On top of a robot's base, a lid closes a window and carries three push buttons that release the arms' brakes. Datum: the middle of the window, x across, y along.

- Window 32 × 104 in a flat plate; M4 threads at x ± 13, y ± 59. The lid lies on a seal 1.4 thick.
- Buttons: 12 mm thread, 10 long; bezel 15 across; 5.5 high in all above the panel; nuts 14 across flats from below.
- A battery, 14.5 × 25, hangs from the lid's underside and also has to pass the window.
- A round cover beside the lid comes as near as x −23.5.
- Nobody may press a button by leaning or with an elbow (ISO 10218-1), but a fingertip must reach it.
- Motor leads at 200 V run under the plate, so the lid must be earthed: through its four screws and the steel rings, 8 across, that stand round them in the seal.
- Water must not stand round the buttons. IP54; 200 a year.

Guarding the buttons settles the thickness. In a 12 mm plate each button sits in its own well, 17 across and 9 deep. The button is 5.5 high, so its top lies 3.5 under the lid's face, where only a fingertip gets at it. The 3 mm floor is clamped by the button's nut.

From every well a drain 4 wide runs at floor level to the edge at +x, away from the round cover.

The wells stand 19 apart toward one end, at y −35, −16 and 3, which leaves the other end's underside for the battery. The lid is 44 × 130: it overlaps the window by 6 at the sides and 13 at the ends, where the screws go, and clears the round cover by 1.5.

Milling from 6061 suits 200 a year. Wells, drains, holes and outline are cut from above; then the piece is turned over, faced and anodised. Anodising insulates, so a seat 8 across round each screw hole is masked on both faces and stays bare, to earth the lid.

CAD program (build123d, mm):

```python
"""Service lid."""

from build123d import *

CLEAR = {3: 3.4, 4: 4.5, 5: 5.5, 6: 6.6, 8: 9, 10: 11, 16: 17.5}
LEAD_IN = 0.5
LID_SIZE = (44, 130)
LID_T = 12
LID_SCREWS = [(x, y) for x in (-13, 13) for y in (-59, 59)]
BUTTONS = [(0, y) for y in (-35, -16, 3)]
BUTTON_D = 12
GUARD_D, GUARD_FLOOR, DRAIN_W = 17, 3, 4
DOWN = (Align.CENTER, Align.CENTER, Align.MAX)
UP = (Align.CENTER, Align.CENTER, Align.MIN)
CUT = Mode.SUBTRACT


def drum(d, z0, z1, mode=Mode.ADD):
    with Locations((0, 0, z0)):
        Cylinder(d / 2, z1 - z0, align=UP, mode=mode)


def lead_in(d, size=LEAD_IN):
    Cone(d / 2, d / 2 + size, size, align=DOWN, mode=CUT)


def rounded(size, radius):
    with BuildSketch() as sketch:
        RectangleRounded(*size, radius)
    return sketch.sketch


def lid_outline():
    return rounded(LID_SIZE, 5)


BUTTON_HOLE = BUTTON_D + 0.2

with BuildPart() as lid:
    extrude(lid_outline(), LID_T)
    with Locations(LID_SCREWS):
        drum(CLEAR[4], 0, LID_T, CUT)
    with Locations([(*p, LID_T) for p in BUTTONS]):
        CounterBoreHole(BUTTON_HOLE / 2, GUARD_D / 2, LID_T - GUARD_FLOOR, LID_T)
        lead_in(GUARD_D)
        Box(LID_SIZE[0], DRAIN_W, LID_T - GUARD_FLOOR, align=(Align.MIN, Align.CENTER, Align.MAX), mode=CUT)

result = lid.part
```
